Design the washer plate that clamps a carbon propeller onto its motor. The propeller's hub is 36 mm across and 9 mm thick, with four holes on a 23 mm circle for M3 x 16 cap screws, whose heads are 5.5 mm wide. The motor's threads are 5 mm deep and open at the back, where a fixed part stands 1 mm behind the spinning one. Thrust reaches 72 N and can pull the propeller off the motor; torque reaches 3 N m at up to 4,500 rpm. Rain and spray reach it. 240 are needed a year.

The plate spreads the load of four small screw heads over the carbon hub, so the fibres aren't crushed under each head. A disc of 33 mm stays inside the hub's 36 mm and leaves 2.25 mm outside the heads.

The screws settle the thickness. With a 9 mm hub, a plate under 2 mm would let an M3 x 16 come out of the thread's back, toward the fixed part. At 2.66 mm the screw engages 4.34 mm and stops 0.66 mm short of the back. The 72 N is only 18 N a screw.

A flat disc with round holes suits laser cutting from 5052 sheet and needs no tool. The four 3.4 mm holes clear the screws, and there is a 6 mm hole in the centre. The pattern is symmetrical, so the plate adds no imbalance by its shape. Tumbling takes off the burrs, and anodising protects it.

The part in build123d (millimetres):

```python
"""Propeller plate."""

from math import cos, radians, sin
from build123d import *

CLEAR = {3: 3.4, 4: 4.5}
PROP_PCD = 23
PROP_CAP_D = 33
PROP_CAP_T = 2.66
UP = (Align.CENTER, Align.CENTER, Align.MIN)


def polar(r, angle, z=0):
    return Vector(r * cos(radians(angle)), r * sin(radians(angle)), z)


def bolt_circle(d):
    return [polar(d / 2, 45 + 90 * k) for k in range(4)]


PROP_PLATE_HOLES = [(6, (0, 0)), *[(CLEAR[3], (p.X, p.Y)) for p in bolt_circle(PROP_PCD)]]

with BuildPart() as part:
    Cylinder(PROP_CAP_D / 2, PROP_CAP_T, align=UP)
    for d, at in PROP_PLATE_HOLES:
        with Locations(at):
            Hole(d / 2)

result = part.part
```
